Where a workbench's inner leg slides out of its outer leg, something must close the mouth and guide the tube without rattle. Take the outer leg's lower end as zero. That leg is a 50 × 25 mm tube with 2 mm walls; each wide face has an 8 mm hole, centred 10 mm up. The inner leg measures 40 × 20 mm and is guided again some 210 mm higher. It presses sideways on this piece with up to 200 N from a narrow face and 270 N from a wide one. At full height the head of a stop rivet, on the inner leg's narrow face and 1.7 mm high, strikes the piece from inside; a hard tug is 100 N. Folded, the neighbouring leg and the sheet on it leave 16 mm from the tube's middle across its thin side. It is fitted by hand, 20,000 times a year, and meets dust.

A snap-on moulding in PA6 slides well on anodised tube and needs no fastener. It is a cup 20 mm high: 16 mm grip the outer leg, and a 4 mm floor lies under its end.

The floor's window is 40.3 × 20.3 mm, so the inner leg has 0.15 mm on each side. The 200 N on a narrow face, 20 × 4 mm, is 2.5 MPa. The same floor catches the stop rivet's head.

Two barbs, 5 mm wide and 0.6 mm deep, spring into the holes. Their ledges follow the round edge, and a 100 N tug puts about 17 MPa on them. They end within the 2 mm wall, so they never touch the inner leg. Openings in the floor let the mould form their undersides without slides.

The walls are about 2.4 mm thick, which brings the collar to 15 mm from the middle on the thin side, inside the 16 mm. Its lower edge is chamfered.

The model, in CadQuery:

```python
"""Collar. Origin at the outer leg's lower end."""

import math

import cadquery as cq

DRAFT, RIB_DRAFT = 1, 0.5
TUBE_R = 2
OUTER = (25, 50)
INNER = (20, 40)
COLLAR_H, COLLAR_FLOOR, COLLAR_WALL, SLIDE_PLAY, SPIGOT_PLAY = 20, 4, 2.4, 0.15, 0.1
BARB_AT, BARB_HOLE, BARB_W, BARB = 10, 8, 5, 0.6
BARB_R = BARB_HOLE / 2 - 0.3
COLLAR_WINDOW = OUTER[0] / 2 - 1.2
BARB_Z = BARB_AT - BARB_R


def rounded_rect(width, height, radius):
    return cq.Sketch().rect(width, height).vertices().fillet(radius)


def barb_round():
    """The barbs' ledges follow the round holes in which they sit."""
    return cq.Workplane("YZ", origin=(0, 0, BARB_AT)).circle(BARB_R).extrude(OUTER[0], both=True)


def barb_windows(x):
    """The room under two barbs at +-x, which the mould reaches through the floor."""
    height = BARB_Z + 1 + COLLAR_FLOOR
    spread = 2 * height * math.tan(math.radians(DRAFT))
    return (
        cq.Workplane("XY", origin=(0, 0, -COLLAR_FLOOR))
        .pushPoints([(x, 0), (-x, 0)])
        .rect(3 + spread, BARB_W + spread)
        .extrude(height, taper=DRAFT)
        .cut(barb_round())
    )


def barbs(tip, root):
    return (
        cq.Workplane("XZ")
        .polyline([(tip, BARB_Z), (root, BARB_Z), (root, BARB_Z + 6), (tip, BARB_Z + 1.6)])
        .close()
        .extrude(BARB_W / 2, both=True)
        .mirror("YZ", union=True)
        .intersect(barb_round())
    )


x, y = OUTER[0] + 2 * SLIDE_PLAY, OUTER[1] + 2 * SLIDE_PLAY
top = COLLAR_H - COLLAR_FLOOR

spigot_room = (
    cq.Workplane("XY", origin=(0, 0, top))
    .placeSketch(rounded_rect(x + SPIGOT_PLAY, y + SPIGOT_PLAY, TUBE_R))
    .extrude(-top, taper=RIB_DRAFT)
)
floor_opening = (
    cq.Workplane("XY")
    .placeSketch(rounded_rect(INNER[0] + 2 * SLIDE_PLAY, INNER[1] + 2 * SLIDE_PLAY, TUBE_R))
    .extrude(-COLLAR_FLOOR)
)

collar = (
    cq.Workplane("XY", origin=(0, 0, top))
    .placeSketch(rounded_rect(x + 2 * COLLAR_WALL, y + 2 * COLLAR_WALL, TUBE_R + COLLAR_WALL))
    .extrude(-COLLAR_H, taper=RIB_DRAFT)
    .faces("<Z")
    .edges()
    .chamfer(0.8)
    .cut(spigot_room)
    .cut(floor_opening)
    .cut(barb_windows(COLLAR_WINDOW))
    .union(barbs(OUTER[0] / 2 - BARB, x / 2 + 0.5))
)

result = collar
```
